- One of these runs front to back at each end of a press cell's welded base and passes the weight to two legs. Four a year.
- Datum: front face of the base's front wall.
- Legs, 70 square, are welded underneath, centred 200 in front of the datum and 600 behind it.
- The front and rear walls, 8 thick, have their outer faces at 0 and 660. Each is notched 35 deep and 60 high to fit around this part.
- Each wall brings 3.8 kN; allow double if the floor leaves the base on three feet.
- Both ends are closed by welded plates, and the whole base is painted.

Rectangular tube suits this: it gives the legs a wide flat seat, and its 60 mm height fills the walls' notches. I take 140 x 60 x 5 in S235, sawn square to 930.

That length starts 20 ahead of the front leg and ends 15 behind the rear wall, so every weld has metal beside it.

The front wall loads the tube 204 mm from the front leg. With 3.8 kN from each wall the moment is about 0.52 kN m. Over a section modulus of 37,700 mm³ that is 14 MPa, or 28 MPa on three feet. Strength leaves plenty in hand; the width is there for the 70 mm legs and their welds.

Once both ends are welded shut, trapped air would blow through the last bead. A 6 mm vent in the underside, halfway along, lets it out and stays out of sight.

The part in build123d (millimetres):

```python
"""Sill. z runs to the back from its front end, which lies 255 in front of the brief's datum; y is up, from the middle of the section."""

from build123d import *

SILL_W = 140
SILL_H = 60
SILL_WALL = 5
SILL_L = 930
Y = Vector(0, 1, 0)
Z = Vector(0, 0, 1)
RISING = (Align.CENTER, Align.CENTER, Align.MIN)
CUT = Mode.SUBTRACT
HOLES = []  # the hole table, filled as a piece is built: what is drilled, tapped, reamed or bored in it


def seat(origin, z_dir=Z, x_dir=None):
    return Plane(origin=origin, x_dir=x_dir, z_dir=z_dir).location


def studs(points, way, d, length, mode=Mode.ADD):
    """Round bosses that rise from the points along way."""
    with Locations(*[seat(p, way) for p in points]):
        Cylinder(d / 2, length, align=RISING, mode=mode)


def pierced(points, way, d, depth):
    """Plain holes that sink from the points, in a face that looks along way."""
    studs(points, -Vector(way), d, depth, CUT)


def note(kind, points, way, d, depth, **more):
    HOLES.extend(dict(kind=kind, at=Vector(p), way=Vector(way), d=d, depth=depth, **more) for p in points)


def drilled(points, way, d, depth, through=True):
    pierced(points, way, d, depth)
    note("drill", points, way, d, depth, through=through)


def tube(width, height, wall, plane=Plane.XY):
    with BuildSketch(plane) as section:
        RectangleRounded(width, height, 1.5 * wall)
        RectangleRounded(width - 2 * wall, height - 2 * wall, wall / 2, mode=CUT)
    return section.sketch


with BuildPart() as sill:
    extrude(tube(SILL_W, SILL_H, SILL_WALL), SILL_L)
    drilled([(0, -SILL_H / 2, SILL_L / 2)], -Y, 6, SILL_WALL)  # vent

result = sill.part
```
